This bracket passes the push of a ball screw to the vertical slide of a grinding spindle. Datum: screw axis, z = 0 under the nut's flange, y rearward.
- Ball nut: body 40 mm in diameter, 41 mm long below the flange; four M6 screws on a 51 mm circle.
- Slide: flat face at y −40; two M10 bolts come through it at x ±30, z −22.5.
- The bracket runs in a trough with walls at x ±55 and its floor at y 45.
- Two M10 stop bolts, one up and one down, stand at x 37, y 22, each set 25 mm out. They meet fixed lugs 219 mm apart after 124 mm of travel.
- Inductive limit switches, with their faces at y 36.5, sense the bracket across 1.5 mm.
- Drive force 2800 N, at peak 4500 N.
- Dry, 20 to 25 °C.
- Yearly need: 120.

The height follows from the stops: 219 − 124 − 2 × 25 = 45 mm. The depth runs from the slide's face to y 35, which gives the limit switches their 1.5 mm and leaves 10 mm to the trough's floor. With a width of 96 mm, 7 mm stay free at each side.

That is a plain block, so it is milled from C45 bar. Steel also lets inductive switches work at their full range, which aluminium would shorten.

The screw pushes 40 mm behind the slide's face and tries to tip the block over its edge, 22.5 mm from the bolts. At peak each M10 bolt takes 4500 × 40 / 22.5 / 2 = 4 kN, which is light for its size. Their threads are 29 mm deep and pass the nut's bore with 7 mm of steel between.

The stop bolts screw straight into the top and bottom faces, so a stop acts on the same block that the nut drives.

The part in OpenSCAD (millimetres):

```openscad
// Nut bracket. x and y run from the spindle's axis, z from the floor: the brief's datum lies at y 265, z 1315.

$fn = 96;
eps = 0.01;

GUIDE_30_HIGH = 45;  // to the runner's top
NUT_FLANGE = 10;
WORK_Z = 885;  // face of the chucks, the centring pad and the spinner
FEED = [-108, 16];
OVERTRAVEL = 8;  // 120 between the limit switches; below the chuck's face lie 5 of wheel wear, 1 of truing, and 2 to the stop, which keeps the wheel's ring off the chuck
WHEEL_Z = WORK_Z - FEED[0] - OVERTRAVEL;
COLUMN_Y = [270, 530];
SLIDE_Y = [195, COLUMN_Y[0] - GUIDE_30_HIGH];
FEED_SCREW_Y = 265;
FEED_NUT_Z = WHEEL_Z + 330;
NUT_BOSS_W = 96;
NUT_BOSS_Y = FEED_SCREW_Y + 35;
NUT_BOSS_Z = [FEED_NUT_Z - 45, FEED_NUT_Z];
NUT_BOSS_R = 2;

NUT_BODY = 40;
NUT_BOLT_CIRCLE = 51;

// screws: diameter, pitch, length, grip from the head's seat to the start of the thread
NUT_SCREWS = [6, 1, 20, NUT_FLANGE];
NUT_BRACKET_BOLTS = [10, 1.5, 40, 14];
BRACKET_BOLT_SPAN = 60;
FEED_STOPS = [10, 1.5, 12, 0];  // beside the nut; they meet lugs in the column's trough
FEED_STOP_AT = [37, FEED_SCREW_Y + 22];

function core_size(d, pitch) = round((d - pitch + 0.01) * 10) / 10;

// Tapped hole down from z = 0, drilled two pitches deeper.
module threaded(d, pitch, depth) {
    translate([0, 0, -depth]) cylinder(d = d, h = depth + eps);
    translate([0, 0, -depth - 2 * pitch]) cylinder(d = core_size(d, pitch), h = 2 * pitch + eps);
}

// The tapped hole of a screw, with its mouth at z = 0.
module tap(screw) {
    threaded(screw[0], screw[1], screw[2] - screw[3] + 2 * screw[1]);
}

module boss() {
    translate([0, 0, NUT_BOSS_Z[0]])
        linear_extrude(NUT_BOSS_Z[1] - NUT_BOSS_Z[0])
            offset(r = NUT_BOSS_R) offset(delta = -NUT_BOSS_R)
                translate([-NUT_BOSS_W / 2, SLIDE_Y[1]])
                    square([NUT_BOSS_W, NUT_BOSS_Y - SLIDE_Y[1]]);
}

difference() {
    boss();

    // ball nut
    translate([0, FEED_SCREW_Y, NUT_BOSS_Z[0] - eps])
        cylinder(d = NUT_BODY, h = NUT_BOSS_Z[1] - NUT_BOSS_Z[0] + 2 * eps);
    translate([0, FEED_SCREW_Y, FEED_NUT_Z])
        for (a = [45 : 90 : 315])
            rotate([0, 0, a]) translate([NUT_BOLT_CIRCLE / 2, 0, 0]) tap(NUT_SCREWS);

    // bolts from the slide
    for (x = [-1, 1] * BRACKET_BOLT_SPAN / 2)
        translate([x, SLIDE_Y[1], (NUT_BOSS_Z[0] + NUT_BOSS_Z[1]) / 2])
            rotate([90, 0, 0]) tap(NUT_BRACKET_BOLTS);

    // feed stops
    translate([FEED_STOP_AT[0], FEED_STOP_AT[1], NUT_BOSS_Z[0]])
        rotate([180, 0, 0]) tap(FEED_STOPS);
    translate([FEED_STOP_AT[0], FEED_STOP_AT[1], NUT_BOSS_Z[1]])
        tap(FEED_STOPS);
}
```
